On an electric passenger multirotor, a pair of lift rotors sits inside an upright loop of tube. This member steadies the loop's far end from the frame's central spine.

- Datum: the joint on the spine's axis. The spine is a 36 mm tube on the centreline, falling aft at 19.1°.
- Other joint: 755 mm left, 1,150 mm aft and 338 mm below, on the loop's top tube. That tube is 40 mm across, runs fore and aft, and falls aft at 7.6°.
- Load: at full thrust the loop lifts this end with 1,116 N, if no other member helps.
- Two light 16 mm struts will be welded on near the lower end.
- Propellers turn below. Stay above 400 mm under the datum.
- Neighbours are aluminium 6061.
- Quantity: 10 a year.

The member is long and lies flat, which multiplies its load. It is √(755² + 1,150² + 338²) = 1,417 mm between joints and drops only 338 mm. So 1,116 N of lift becomes 1,116 x 1,417 / 338 = 4.7 kN of compression.

Buckling decides the tube. With pinned ends, 32 x 1.5 mm holds 5.7 kN, and 25 x 1.5 only 2.6 kN. The margin is 1.2, on the cautious assumption that no neighbour shares the load and that the welded ends give no help. Plain stress is 33 MPa.

I choose 6061-T6 tube, sawn and notched at both ends. Each notch follows the axis of its neighbour, and those two axes lie at different angles, so the piece is handed. A jig that clocks one notch to the other matters more than the exact length. The middle is left free of holes, since that is where a strut bows.

The part in CadQuery (millimetres):

```python
"""Rear long brace left.

The frame's points are given in the craft: x to its left, y aft, z up from the floor.
The finished tube has its own axes: the origin is the joint on the spine's axis, and x runs down the tube to the other joint.
"""

import cadquery as cq

MAIN = (40, 2)
SPINE = (36, 2.5)
RAIL = (32, 1.5)
ROOT_GAP = 0.15  # a notch stands this far off the tube that it is welded to
NOTCH_LENGTH = 150
ROOF_Z = 1305
HOOP_Y = 780
ROTOR_X, ROTOR_Y, LOOP_Z = 755, 1540, 695
LOOP_HALF, LOOP_RISE, LOOP_SHOULDER, LOOP_FLAT = 780, 218, 162, 360
NOSE_Y = ROTOR_Y + LOOP_HALF
TRUSS_HALF = 76
TRUSS_TOP = LOOP_Z + TRUSS_HALF


def on(line, y):
    """The point of a straight centre line at that y."""
    a, b = line
    return a + (b - a) * ((y - a.y) / (b.y - a.y))


REAR_SPINE = (cq.Vector(0, NOSE_Y, TRUSS_TOP), cq.Vector(0, HOOP_Y, ROOF_Z))
TOP_BOW = (  # its straight behind the rotor
    cq.Vector(ROTOR_X, ROTOR_Y + LOOP_FLAT, LOOP_Z + LOOP_RISE),
    cq.Vector(ROTOR_X, ROTOR_Y + LOOP_HALF, LOOP_Z + LOOP_SHOULDER),
)

start, end = on(REAR_SPINE, y=1050), on(TOP_BOW, y=ROTOR_Y + 660)
along = (end - start).normalized()

# Where the tube's own coordinates lie: x along the tube, z toward the bow's straight
up = (TOP_BOW[1] - TOP_BOW[0]).normalized()
own_plane = cq.Plane(start, along, up - along * up.dot(along))


def notch(line, d):
    """What a hole saw cuts for the tube on that centre line."""
    a, b = [own_plane.toLocalCoords(p) for p in line]
    at = own_plane.toLocalCoords(start if line is REAR_SPINE else end)
    return (
        cq.Workplane(cq.Plane(at, normal=b - a))
        .circle(d / 2 + ROOT_GAP)
        .extrude(NOTCH_LENGTH / 2, both=True)
    )


result = (
    cq.Workplane("YZ")
    .circle(RAIL[0] / 2)
    .circle(RAIL[0] / 2 - RAIL[1])
    .extrude((end - start).Length)
    .cut(notch(REAR_SPINE, SPINE[0]))
    .cut(notch(TOP_BOW, MAIN[0]))
)
```
